This link hangs from a driven joint in an exoskeleton's left leg, once as thigh and once as shank, so 40 are needed a year. It bears 44 N m in the leg's plane and 400 N along it. Measure down and forward from the joint axis, and inward from the joint's face; the next link swings 25 mm in. The drive's hub enters with a 60 mm spigot 2.8 mm deep and a 50 mm one 14.35 mm deep, with six M4 threads and two 3 mm dowels on a 38 mm circle. Together they clamp a 60 mm bearing's inner ring at the face. Round it a fixed retainer, 71 mm in bore and 90 mm across, stands 2.5 mm in. The heads of six M5 screws in the hub, within a 27.5 mm circle, reach 16 mm in. A fixed lug, 4 mm wide and 6.2 mm high at radius 41, spans 10 degrees at the hip, for 129 of swing, and 28 at the knee, for 114. A 20 x 18 mm bar, centred 7 mm forward and 13.85 mm in, slides 82 mm and locks at nine settings, 10 mm apart. Two M4 set screws at 190 and 198 mm reach into its slot as end stops. From the front, a 7 mm lock pin meets it at 176 mm. The pin's lever turns on an M3 screw 108 mm down and 19.5 mm forward, and its 7 mm spring sits at 80 mm, 11 mm in. Two M4 screws at 65 mm, 14 mm before and behind the axis, hold the thigh's cuff or the shin's bracket. A 4 mm cable needs slack at the axis.

Strength, a sliding fit and room for a cable call for a deep, thin-walled trough. It is milled from both sides in 7075, and its open inner side takes screwed lids.

The round head is 90 mm across. Its hub recess is 14.5 mm deep, 0.15 mm more than the hub, so the six screws clamp the bearing ring and not the hub's end. A 4.6 mm arc groove takes the lug and leaves 2.4 degrees beyond each end of the thigh's swing. Behind it the head is hollow, for the cable's slack loop.

Below the head the link narrows from 46 to 32 mm. The bar runs in a channel of 20.3 x 18.3 mm on short pads, with ramps to lead it on. Between pads the side walls thin to 2.3 mm. There the section modulus is about 1,660 mm³, so 44 N m gives 27 MPa. At the lock pin the wall stays 5.85 mm thick, to guide the pin and take its 400 N. Through five small windows, marks on the bar show the five shortest of its nine length settings. At the four longest no mark is in a window, and the open seam has to be measured.

The part in CadQuery (millimetres):

```python
"""Left upper link. x runs down from the joint axis, and z outward from the joint's face, so depths inward are negative.
The right link is drawn first, with y forward; the mirror at the end makes it the left one, whose forward is -y."""

from math import cos, hypot, radians, sin
import cadquery as cq

LINK_T = 24
LID_T = 2
HIP_RANGE = (-21, 108)
NOTCH = 10
PITCH = {2.5: 0.45, 3: 0.5, 4: 0.7, 5: 0.8, 6: 1, 8: 1.25}
CLEAR = {2.5: 2.9, 3: 3.4, 4: 4.5, 5: 5.5, 6: 6.6, 8: 9}
SUNK_HEAD = 2.24
LEAD = 0.5
JOINT_D = 90
CROSS_BORE = 60
LINK_FLOOR = -14.5
STOP_R = 41
STOP_SLOT = 4.6
STOP_SPARE = 2
LUG_HALF = 5
STOP_GROOVE = (STOP_SPARE + LUG_HALF - 90 - HIP_RANGE[0], -STOP_SPARE - LUG_HALF - 90 - HIP_RANGE[1])
HUB_D = 50
HUB_R = 19
HUB_SCREWS = range(30, 360, 60)
HUB_DOWELS = (0, 180)
FLEX_SEAT, FLEX_ROOM = -11, 14.2      # where the heads of the M5 screws in the hub begin, and the radius of the link's room for them
FACE, BACK = -1, -1 - LINK_T
WIDE, SLIM, STEP_AT, BEVEL = 23, -9, (101, 115), 2.5
SEAM = ((240, SLIM), (262, WIDE))
HEAD_FACE, HEAD_FLOOR, HEAD_BOSS, HEAD_HOLE = -3.5, -18, 65, 11
BAR_W = 20
BAR_H = 18
BAR_U = 7
BAR_Z = -13.85
BAR_TOP = 86
BAR_PLAY = 0.3
RELIEF_RAMP = 6
END_STOPS = (190, 198)
WINDOWS = range(208, 249, NOTCH)
MOUNT_AT, MOUNT_U = 65, 14
LID_FRONT, LID_REAR, THIN_WALL, CORNER = 19.7, -5.7, 2.3, 3.2      # lids on the inner side
HEAD_LID_R = 41.4
HEAD_LID_SCREWS = range(45, 360, 90)
CEILING, LANDS = FACE - 1.7, (BAR_U - BAR_W / 2 + 2, BAR_U + BAR_W / 2 - 2)      # the face is thinned between the lands that the bar slides on
LEVER_PIVOT = (108, 19.5)
LEVER_SPRING = 80
LOCK_AT = 176
LOCK_SHANK = 7
SPRING_Z = -11
SPRING_SEATS = (12, 26)
SPRING_SEAT_D = 7.5


def polar(r, angles):
    return [(r * cos(radians(a)), r * sin(radians(a))) for a in angles]


def level(z):
    return cq.Workplane("XY", origin=(0, 0, z))


def slab(corners, z0, z1, r=0):
    """A polygon, extruded; a corner may bring a radius of its own."""
    body = level(z0).polyline([c[:2] for c in corners]).close().extrude(z1 - z0)
    for c in corners:
        if radius := (c[2] if len(c) > 2 else r):
            body = body.edges(cq.selectors.NearestToPointSelector((c[0], c[1], (z0 + z1) / 2))).fillet(radius)
    return body


def panel(x0, x1, y0, y1):
    return [(x0, y0), (x1, y0), (x1, y1), (x0, y1)]


def keyhole(d, corners, z0, z1, r=7):
    """A round head with a neck, blended where they meet."""
    body = level(z0).circle(d / 2).extrude(z1 - z0).union(slab(corners, z0, z1))
    # the blend takes the end mill's radius
    return body.edges("|Z").filter(lambda e: 0 < e.Center().x < d / 2).fillet(r)


def arc_slot(r, start, end, width, z0, z1):
    start, end = min(start, end), max(start, end)
    middle = (start + end) / 2
    outer = polar(r + width / 2, (start, middle, end))
    inner = polar(r - width / 2, (end, middle, start))
    return (
        level(z0)
        .moveTo(*outer[0])
        .threePointArc(outer[1], outer[2])
        .tangentArcPoint(inner[0], relative=False)
        .threePointArc(inner[1], inner[2])
        .tangentArcPoint(outer[0], relative=False)
        .close()
        .extrude(z1 - z0)
    )


def drilled(points, z, d, depth, way=-1):
    """Holes from level z, which run inward from the face (-1) or from the back (1)."""
    return level(z).pushPoints(points).circle(d / 2).extrude(way * depth)


def tapped(points, z, m, depth, way=-1):
    """A blind thread, with its tap hole three pitches deeper."""
    return drilled(points, z, m, depth, way).union(drilled(points, z, m - PITCH[m], depth + 3 * PITCH[m], way))


CHANNEL = (BAR_U - BAR_W / 2 - BAR_PLAY / 2, BAR_U + BAR_W / 2 + BAR_PLAY / 2)
CHANNEL_TOP, LID_Z = BAR_Z + BAR_H / 2 + BAR_PLAY / 2, BACK + LID_T
LINK_OUTLINE = [(0, -WIDE), (STEP_AT[0], -WIDE), (STEP_AT[1], SLIM, 7), *SEAM, (0, WIDE)]
LINK_LID_SCREWS = [*((s, LID_FRONT) for s in (97, 145, 205, 248)), *((s, LID_REAR) for s in (125, 180, 232))]
MOUNT_SCREWS = [(MOUNT_AT, -MOUNT_U), (MOUNT_AT, MOUNT_U)]
STOP_FLOOR, NECK_HALF, SLEEVES = HEAD_FACE - 3, WIDE - THIN_WALL, (MOUNT_AT - 5, MOUNT_AT + 5, MOUNT_U - 5)
SPRING_BOSS = BAR_TOP - 1      # the front sleeve runs on so far, and seats the lever's spring
LINK_ROOM = [(49, -NECK_HALF, CORNER), (SLEEVES[0], -NECK_HALF, CORNER), (SLEEVES[0], -SLEEVES[2], 3), (SLEEVES[1], -SLEEVES[2], 3), (SLEEVES[1], -NECK_HALF, CORNER),
             (100, -NECK_HALF, CORNER), (117.5, CHANNEL[0]), (270, CHANNEL[0]), (270, CHANNEL[1]), (SPRING_BOSS, CHANNEL[1], CORNER), (SPRING_BOSS, SLEEVES[2], 3),
             (SLEEVES[0], SLEEVES[2], 3), (SLEEVES[0], NECK_HALF, CORNER), (49, NECK_HALF, CORNER)]
THIN_FACE = [(50, -19, CORNER), (SLEEVES[0] - 1, -19, CORNER), (SLEEVES[0] - 1, -8, 4), (SLEEVES[1] + 1, -8, 4), (SLEEVES[1] + 1, -19, CORNER), (99, -19, CORNER), (117, LANDS[0]),
             (END_STOPS[0] - 5, LANDS[0], CORNER), (END_STOPS[0] - 5, LANDS[1], CORNER), (SPRING_BOSS + 1, LANDS[1], CORNER), (SPRING_BOSS + 1, 8, 3.5), (SLEEVES[0] - 1, 8, 4), (SLEEVES[0] - 1, 19, CORNER), (50, 19, CORNER)]


def reliefs(part, front, rear):
    """Thins a channel's walls between the pads that guide the bar and take the lid's screws. Ramps lead the bar onto each pad."""
    for spans, side, wall in ((front, CHANNEL[1], NECK_HALF), (rear, CHANNEL[0], SLIM + THIN_WALL)):
        for start, end in spans:
            corners = [(start, BAR_U), (end, BAR_U), (end, side), (end - RELIEF_RAMP, wall, 2 * CORNER), (start + RELIEF_RAMP, wall, 2 * CORNER), (start, side)]
            part = part.cut(slab(corners, LID_Z, CHANNEL_TOP))
    return part


def head_room(top, island=0):
    """The hollow of a link's head, in which the harness keeps its slack. Bosses for screws stand in from its wall."""
    r, height = JOINT_D / 2 - THIN_WALL, top - LID_Z
    room = (
        level(LID_Z)
        .circle(r)
        .extrude(height)
        .union(slab(panel(0, 55, -15, 15), LID_Z, top))
        .cut(level(LID_Z).pushPoints(polar(HEAD_LID_R, HEAD_LID_SCREWS)).circle(3.8).extrude(height))
        .edges("|Z")
        .filter(lambda e: abs(e.Center().y) > 20 and abs(hypot(e.Center().x, e.Center().y) - r) < 1e-3)
        .fillet(CORNER)
    )
    if island:
        room = room.cut(level(LID_Z).circle(island).extrude(height))
    return room


def make_right_upper_link():
    part = keyhole(JOINT_D, LINK_OUTLINE, LID_Z, FACE).faces(">Z").edges().chamfer(BEVEL)
    part = part.cut(level(HEAD_FACE).circle(JOINT_D / 2 + 1).extrude(FACE - HEAD_FACE))
    part = part.union(level(HEAD_FACE).circle(HEAD_BOSS / 2).extrude(-HEAD_FACE))
    bore = [(0, 0), (CROSS_BORE / 2 + 0.02 + LEAD, 0), (CROSS_BORE / 2 + 0.02, -LEAD), (CROSS_BORE / 2 + 0.02, HEAD_FACE), (HUB_D / 2 + 0.3, HEAD_FACE),
            (HUB_D / 2 + 0.3, LINK_FLOOR), (FLEX_ROOM, LINK_FLOOR), (FLEX_ROOM, FLEX_SEAT - 5.4), (HEAD_HOLE, FLEX_SEAT - 5.4), (HEAD_HOLE, LID_Z), (0, LID_Z)]
    part = part.cut(cq.Workplane("XZ").polyline(bore).close().revolve(360, (0, 0), (0, 1)))
    part = part.cut(arc_slot(STOP_R, *STOP_GROOVE, STOP_SLOT, STOP_FLOOR, HEAD_FACE))
    part = part.cut(head_room(HEAD_FLOOR))
    part = part.cut(head_room(STOP_FLOOR - 1.5, 27.5))
    part = part.cut(level(LID_Z).circle(74.4 / 2).circle(55 / 2).extrude(HEAD_FACE - 2 - LID_Z))
    part = part.cut(slab(LINK_ROOM, LID_Z, CHANNEL_TOP))
    part = part.cut(slab(THIN_FACE, LID_Z, CEILING))
    part = part.cut(slab(panel(END_STOPS[1] + 5, SEAM[0][0], *LANDS), LID_Z, CEILING, CORNER))
    part = reliefs(part, ((114, 140), (150, 170), (182, 200), (210, 243)), ((130, 175), (185, 227)))

    head_floor = cq.Workplane(cq.Plane((0, 0, HEAD_FLOOR), (1, 0, 0), (0, 0, -1)))
    part = part.copyWorkplane(head_floor).pushPoints(polar(HUB_R, HUB_SCREWS)).cskHole(CLEAR[4], SUNK_HEAD * 4, 90, LINK_FLOOR - HEAD_FLOOR)
    part = part.cut(drilled(polar(HUB_R, HUB_DOWELS), LINK_FLOOR, 3.03, LINK_FLOOR - HEAD_FLOOR))
    part = part.cut(tapped(polar(HEAD_LID_R, HEAD_LID_SCREWS) + LINK_LID_SCREWS, LID_Z, 2.5, 6, 1))
    part = part.copyWorkplane(level(FACE)).pushPoints(MOUNT_SCREWS).cskHole(CLEAR[4], SUNK_HEAD * 4, 90, LINK_T)
    part = part.cut(drilled([(s, BAR_U) for s in END_STOPS], FACE, 4, 4))
    part = part.cut(drilled([(s, BAR_U) for s in WINDOWS], FACE, 2.6, 4))
    part = part.cut(tapped([LEVER_PIVOT], FACE, 3, 6.5))
    part = part.cut(cq.Workplane("XZ", origin=(LOCK_AT, WIDE, BAR_Z)).circle((LOCK_SHANK + 0.3) / 2).extrude(7))
    part = part.cut(cq.Workplane("XZ", origin=(LEVER_SPRING, WIDE, SPRING_Z)).circle(SPRING_SEAT_D / 2).extrude(WIDE - SPRING_SEATS[0]))
    return part


part = make_right_upper_link()

result = part.mirror("XZ")
```
